This is the sliding output member of an outdoor actuator: it pushes and pulls with 2,000 N, holds up to 4,000 N either way at rest, and is wetted, frozen and wiped by a seal on every stroke. At each end an M24 x 1.5 spigot reaches 26.5 mm into it, the pin eye's in front, through a ring 3.5 mm thick, and the drive nut's behind; the ring and the nut's shoulder clamp its end faces, 276.7 mm apart. It runs in a plain bush of 28 mm nominal bore, a 21.7 mm guide on the tip of the lead screw slides inside it, and the extended end can be pushed sideways with 100 N, 146 mm ahead of the bush; 5,000 a year.

A screw that reaches inside calls for a tube. Drawn 304 stands the weather without plating that could chip under the wiper. Its 22 mm bore leaves 0.15 mm round the tip guide.

The outside is ground centreless to 27.97 mm, an f7 fit for the bush, and polished for the seal. Both ends are alike: M24 x 1.5 for 29 mm, which takes the 26.5 mm of spigot that enters, with the thread's core bored on to 32 mm.

The threads are the weakest section. Between 24 and 27.97 mm there are 162 mm², so 4,000 N gives 25 MPa. The side push bends the full section with 100 × 146 = 14,600 N mm, or about 11 MPa. The end faces are turned square, because the eye's ring and the nut tighten against them, and their outer edges are chamfered 0.3 mm.

CAD program (CadQuery, mm):

```python
"""Rod."""

import cadquery as cq

OVERRUN = 3
X_NOSE = -66
ROD_D, X_EYE, EYE_RING = 28, -370.3, 3.5
X_ROD_FRONT = X_EYE + EYE_RING
ROD_FIT = ROD_D - 0.03  # the rod is ground to f7 for its bush, which goes on over eye and ring
ROD_BORE = 22
ROD_THREAD = 24
ROD_THREAD_L = 29
ROD_CORE_D, ROD_CORE_L = 22.4, 32
SPIGOT_L = 26.5
NUT_HEX_L = 18
NUT_STEP_L = 3.1
NUT_L = NUT_HEX_L + NUT_STEP_L + SPIGOT_L
X_NUT_REAR = X_NOSE - OVERRUN
X_NUT_FRONT = X_NUT_REAR - NUT_L
X_ROD_REAR = X_NUT_FRONT + SPIGOT_L
ROD_L = X_ROD_REAR - X_ROD_FRONT


def section(points):
    """Half the section of a round piece, from (diameter, z) corners."""
    return cq.Workplane("XZ").polyline([(d / 2, z) for d, z in points]).close()


ROD_END_OUTSIDE = [(ROD_FIT - 0.6, 0), (ROD_FIT, 0.3)]
ROD_END_INSIDE = [
    (ROD_THREAD + 0.4, 0),
    (ROD_THREAD, 0.2),
    (ROD_THREAD, ROD_THREAD_L),
    (ROD_CORE_D, ROD_THREAD_L),
    (ROD_CORE_D, ROD_CORE_L),
    (ROD_BORE, ROD_CORE_L),
]


def far(points):
    return [(d, ROD_L - z) for d, z in points]


rod = section(
    [*ROD_END_OUTSIDE, *far(ROD_END_OUTSIDE[::-1]), *far(ROD_END_INSIDE), *ROD_END_INSIDE[::-1]]
).revolve(360, (0, 0, 0), (0, 1, 0))

result = rod
```
